The sloping control panel of a press closes its housing above the arm. Two side sheets stand 100 mm apart; their edges fall from a common ridge, at 24° to the front and 62° to the back, where the arm's top lies 51 mm below the ridge. The panel is held in front by two M6 threads, 96 mm ahead of the ridge, 54 mm below it and 36.3 mm either side of centre. A clamp 57 mm wide passes between them. Behind, two M4 nuts sit 20 mm down the back slope and 40 mm either side. Measured down the front slope, a 72 mm square circuit board hangs centred at 50 mm on four M3 standoffs, 62 mm apart, and display plugs need a 14 mm opening at 73 mm. Fingers press keys on it; it must be earthed. 1,000 a year.

One folded sheet can be the top, the back and the front fixing, so no brackets are needed. I use 1.2 mm DC01: it folds cleanly, takes pressed-in standoffs and an earth stud, and carries finger loads over the 106 mm between its bends.

The width is 99.6 mm, to drop between the side sheets. In front the sheet becomes two legs, 14.6 mm wide and 58 mm apart, so they pass the 57 mm clamp with 0.5 mm on each side. Between the legs the top stops 2.5 mm short of the corner, clear of the bend. The back flange is 56 mm long, so that its inner edge ends 0.9 mm above the arm. At 57 mm it would end only 0.05 mm above it, less than the powder coat and the folding tolerance take up.

Both bends have the same 1.2 mm inside radius, so one press-brake tool does them. All holes are laser-cut in the flat: 4.2 mm for the standoffs, 4 mm for the earth stud, 6.6 and 4.5 mm for the screws. A 2 mm hole near each leg's end lets the panel hang while it is powder coated.

The part in CadQuery (millimetres):

```python
"""Top panel. x down its top from the ridge, z from its top; two legs flank the clamp."""

from math import cos, radians, sin
import cadquery as cq

CLEAR = {3: 3.4, 4: 4.5, 5: 5.5, 6: 6.6, 8: 9, 10: 11, 12: 13}  # clearance holes


def polar(r, angle):
    return r * cos(radians(angle)), r * sin(radians(angle))


ARM_Z = 414
ARM_H = 75
ARM_TOP = ARM_Z + ARM_H
FACE_X = 202
FACE_Z = 415
SHEET_T, PEAK, SLOPE, BACK = 1.2, (106, 540), 24, 62  # housing: its ridge, and the angles of top and back
BACK_SCREW = (20, 40)
PANEL_W, LEG_Y, LEG_W, PANEL_SCREW_Z = 99.6, 36.3, 14.6, 486
LEG_HOLE, LEG_HOLE_UP = 2, 4  # the panel hangs by these to be coated
PANEL_LEN = (FACE_X + SHEET_T - PEAK[0]) / cos(radians(SLOPE))
PANEL_BACK = (PEAK[1] - ARM_TOP) / sin(radians(BACK)) - 1.7  # its inner edge ends 0.9 above the arm
PANEL_LEG = PEAK[1] - PANEL_LEN * sin(radians(SLOPE)) - FACE_Z
PANEL_END = PANEL_LEN - 2.5  # the top stops short of the legs' bend
BOARD_X = 50
BOARD_SPAN = 62
TAIL_X, TAIL_D = 73, 14  # the display's and keypad's plugs pass through here
PANEL_EARTH_AT = (40, -42)
STANDOFFS = [(BOARD_X + x * BOARD_SPAN / 2, y * BOARD_SPAN / 2) for x in (-1, 1) for y in (-1, 1)]
STANDOFF_D = 4.2

t = SHEET_T
back, leg = cq.Vector(*polar(1, 180 + BACK + SLOPE)), cq.Vector(*polar(1, SLOPE - 90))
back_out, leg_out = cq.Vector(*polar(1, 90 + BACK + SLOPE)), cq.Vector(*polar(1, SLOPE))  # outward normals
along = cq.Vector(1, 0)
front = along * PANEL_LEN
back_end, leg_end = back * PANEL_BACK, front + leg * PANEL_LEG
profile = [
    back_end,
    cq.Vector(0, 0),
    front,
    leg_end,
    leg_end - leg_out * t,
    front + (leg - along) * (t / cos(radians(SLOPE))),
    (back + along) * (t / sin(radians(BACK + SLOPE))),
    back_end - back_out * t,
]
panel = (
    cq.Workplane("XZ")
    .polyline([(p.x, p.y) for p in profile])
    .close()
    .extrude(PANEL_W / 2, both=True)
    .edges("|Y").edges(">>Z[-2]").fillet(t)  # inside of the bends
    .edges("|Y").edges(">Z").fillet(2 * t)  # outside of the bends
)

legs = (
    cq.Workplane("XY")
    .rarray(1, 2 * LEG_Y, 1, 2)
    .box(PANEL_LEG, LEG_W, PANEL_LEG, centered=(False, True, False))
)
notches = (
    cq.Workplane("XY")
    .box(PANEL_LEG, PANEL_W, PANEL_LEG, centered=(False, True, False))
    .cut(legs)
    .translate((PANEL_END, 0, -PANEL_LEG))
)
panel = panel.cut(notches)

panel = (
    panel.copyWorkplane(cq.Workplane("XY"))
    .pushPoints(STANDOFFS).hole(STANDOFF_D, 2 * t)
    .pushPoints([(TAIL_X, 0)]).hole(TAIL_D, 2 * t)
    .pushPoints([PANEL_EARTH_AT]).hole(4, 2 * t)
)

for d, up in ((CLEAR[6], PANEL_SCREW_Z - FACE_Z), (LEG_HOLE, LEG_HOLE_UP)):
    hole = front + leg * (PANEL_LEG - up)
    plane = cq.Plane(origin=(hole.x, 0, hole.y), xDir=(0, 1, 0), normal=(leg_out.x, 0, leg_out.y))
    panel = (
        panel.copyWorkplane(cq.Workplane(plane))
        .pushPoints([(-LEG_Y, 0), (LEG_Y, 0)])
        .hole(d, 2 * t)
    )

hole = back * BACK_SCREW[0]
plane = cq.Plane(origin=(hole.x, 0, hole.y), xDir=(0, 1, 0), normal=(back_out.x, 0, back_out.y))
panel = (
    panel.copyWorkplane(cq.Workplane(plane))
    .pushPoints([(-BACK_SCREW[1], 0), (BACK_SCREW[1], 0)])
    .hole(CLEAR[4], 2 * t)
)

result = panel
```
